Design the bottom of a benchtop incubator's case. It shuts in the wool, and ties feet, sides and chamber together.
- Datum: the base's top face, on the centreline, at the back of the front frame.
- On it lie the frame's flange (to depth 24.5 mm, 530 mm wide) and the side panels' flanges (25 mm wide, outer faces at ±292.5 mm).
- Two struts under the chamber's back stand at ±165 mm, on feet 60 mm wide from depth 299.5 to 326 mm, each with a screw hole at depth 314.5 mm.
- Two upright air ducts, 15 mm across, pass through at ±211.5 mm, depth 171 mm.
- The rear panel's inner face is at depth 390.5 mm. Its lowest two screws are at ±150 mm, 10 mm above the datum.
- Below are four corner feet and a front plinth. The front feet's screws are at ±276.5 mm (depths 16.5 and 68.5 mm) and ±175 mm (depth 13.5 mm), the rear feet's at ±278 mm (depth 319.5 mm) and ±221 mm (depth 376.5 mm), and the plinth's at ±100 mm (depth 12.5 mm).
- With 45 kg of samples, the struts take about 0.52 x 441 = 230 N, plus the chamber's weight.
- It is dry and out of sight, so cost counts.
- 3,000 a year.

Nobody sees or wipes this part, so it is cut and folded from galvanised steel, which costs less than stainless.

The sheet is 1.5 mm thick. That is more than the 1.3 mm pitch of a 3.5 mm tapping screw, so plain 2.7 mm holes hold a thread without collars. Two of them take the rear feet's inner screws, and two more the rear panel.

The other foot screws and the plinth's pass through 4 mm holes into the side panels and frame above. Two more 4 mm holes lead screws up into the struts.

The rear edge is folded up 22 mm. This stiffens it between the rear feet and gives the rear panel something to screw to. The fold is 530 mm long and so stays 2.5 mm clear of each side panel's flange.

Each air duct gets a 20 mm hole, which leaves room for a rubber grommet round the 15 mm tube.

The part in CadQuery (millimetres):

```python
"""Base. The origin is on the centreline, 41.5 mm in front of the brief's datum and 30 mm below it; y runs to the rear, z up."""

import cadquery as cq

WIDTH = 585
DEPTH = 434
HALF = WIDTH / 2
SKIN = 1
PLATE = 1.5
UNDER, FRONT = 30, 40  # underside of the case, face of the frame
REAR = DEPTH - 2 * SKIN
BEHIND, FOOT = FRONT + PLATE, UNDER - PLATE
CLEAR = 4
PILOT = 2.7
ROOM_W = 400
ROOM_D = 250
MOUTH = 90
RIM = 5
BACK, WALL_D = MOUTH + ROOM_D, ROOM_D + RIM
WALL_Y = BACK - WALL_D / 2
INLET_OFF = 10.5
GROMMET_D = 20
FOOT_SCREW = 13
FOOT_FAR = 70
BOTH = (-1, 1)

INLETS = [(s * (ROOM_W / 2 + SKIN + INLET_OFF), WALL_Y) for s in BOTH]
WELLS = [(-276.5, 58), (-276.5, 110), (-175, 55)]
FOOT_SCREWS = [(s * x, y) for s in BOTH for x, y in [*WELLS, (HALF - 1.5 - FOOT_SCREW, REAR - 1 - FOOT_FAR)]]
HEEL_SCREWS = [(s * (HALF - 1.5 - FOOT_FAR), REAR - 1 - FOOT_SCREW) for s in BOTH]
PLINTH_SCREWS = [(s * 100, 54) for s in BOTH]
STRUT_SCREWS = [(s * 165, BACK + 16) for s in BOTH]
REAR_SCREWS = [(s * 150, 40) for s in BOTH]

FLANGE_H, FLANGE_W = 22, 530
BEND = REAR - 2 * PLATE  # where the plate starts to turn up

plate = cq.Workplane("XY", origin=(0, BEHIND, FOOT)).box(
    WIDTH - 4, BEND - BEHIND, PLATE, centered=(True, False, False)
)

# rear flange, bent at an inside radius of one thickness
flange = (
    cq.Workplane("YZ")
    .moveTo(BEND - PLATE, FOOT)
    .lineTo(BEND, FOOT)
    .tangentArcPoint((REAR, FOOT + 2 * PLATE), relative=False)
    .lineTo(REAR, FOOT + FLANGE_H)
    .lineTo(REAR - PLATE, FOOT + FLANGE_H)
    .lineTo(REAR - PLATE, FOOT + 2 * PLATE)
    .tangentArcPoint((BEND, FOOT + PLATE), relative=False)
    .lineTo(BEND - PLATE, FOOT + PLATE)
    .close()
    .extrude(FLANGE_W / 2, both=True)
)

base = plate.union(flange)

floor = cq.Workplane("XY", origin=(0, 0, FOOT))
for places, d in (
    (FOOT_SCREWS + PLINTH_SCREWS + STRUT_SCREWS, CLEAR),
    (HEEL_SCREWS, PILOT),
    (INLETS, GROMMET_D),
):
    base = base.copyWorkplane(floor).pushPoints(places).circle(d / 2).cutThruAll()

base = base.copyWorkplane(cq.Workplane("XZ", origin=(0, REAR, 0))).pushPoints(REAR_SCREWS).circle(PILOT / 2).cutThruAll()

result = base
```
